Needed: 60,000 a year of a part that stops a mower's battery from rattling in its bay.

- The pack weighs 0.4 kg. Its flat underside is 58 × 84 mm.
- It rests above a tray in the battery hatch. The tray is 59 × 111 mm inside, with 3 mm corners and a 1.5 mm radius all round its foot.
- With the hatch closed, 4 mm remains between the tray's floor and the pack.
- The pack's middle lies 13 mm from the tray's middle, along the tray's length.
- When the mower drops off an edge, the pack jolts at up to 5 g.
- Heights of pack and bay vary by some tenths of a millimetre, and the pack must stay held.
- The bay is sealed and dry. The owner opens it to change the battery.

A rigid packing piece would either rattle or jam, since the gap varies. Foam takes up the variation: 6 mm thick in a 4 mm gap, it is squeezed by a third and still presses if the gap opens by a few tenths.

The jolt is 0.4 × 5 × 9.81 = 20 N. Spread over the 56 × 83 mm under the pack, that is about 4 kPa, so the grade must push back with clearly more than this at a third squeeze.

The outline is 56 × 108 mm with 3 mm corners. That is the tray's flat floor inside its foot radius, so the pad lies flat instead of riding up at the edges. It fills the tray's whole length, so it can't creep out from under the off-centre pack. A plain outline is cut from sheet on a steel-rule die, with no mould to pay for.

A loose pad could drop out of the tray when the owner takes off the hatch to change the battery, and without it the pack has 4 mm to rattle in. So the sheet has a self-adhesive back over its whole underside. Ordinary adhesives hold poorly on the hatch's polypropylene, so this one is an acrylic grade made for low-surface-energy plastics. The die cuts foam and liner together, and the liner is peeled off when the pad is pressed into the clean, dry tray.

The model, in build123d:

```python
"""Battery pad. Its underside, at z = 0, is self-adhesive and sticks to the hatch."""

import math
from build123d import *

WALL = 3
CORNER = WALL / 2
HATCH_RIM = (63, 115)


def rect(x0, x1, y0, y1, r=0.0):
    return [(x0, y0, r), (x1, y0, r), (x1, y1, r), (x0, y1, r)]


def panel(x, size, r=0.0):
    return rect(x - size[0] / 2, x + size[0] / 2, -size[1] / 2, size[1] / 2, r)


def outline(points, grow=0.0):
    """A face on the XY plane from anticlockwise corners (x, y, radius), moved outward by grow."""
    spots, runs = [Vector(p[0], p[1]) for p in points], []
    for k, point in enumerate(points):
        come, go = (spots[k] - spots[k - 1]).normalized(), (spots[(k + 1) % len(spots)] - spots[k]).normalized()
        turn = math.atan2(come.cross(go).Z, come.dot(go))
        out = Vector(come.Y + go.Y, -come.X - go.X).normalized()
        tip, way = spots[k] + out * (grow / math.cos(turn / 2)), math.copysign(1, turn)
        r = max(point[2] + way * grow, 0.8) if point[2:] and point[2] and abs(turn) > 1e-6 else 0
        reach = r * math.tan(abs(turn) / 2)
        runs.append((tip - come * reach, tip - out * (way * r * (1 / math.cos(turn / 2) - 1)), tip + go * reach) if r else (tip,))
    edges = []
    for run, after in zip(runs, runs[1:] + runs[:1]):
        edges += [Edge.make_three_point_arc(*run)] if len(run) > 1 else []
        edges += [Edge.make_line(run[-1], after[0])] if (run[-1] - after[0]).length > 1e-6 else []
    return Face(Wire(edges))


BATTERY_PAD = (panel(0, [size - 4 - 2 * CORNER for size in HATCH_RIM], 3), 6)


def flat_piece(plan, thickness):
    with BuildPart() as piece:
        extrude(outline(plan), thickness)
    return piece.part


result = flat_piece(*BATTERY_PAD)
```
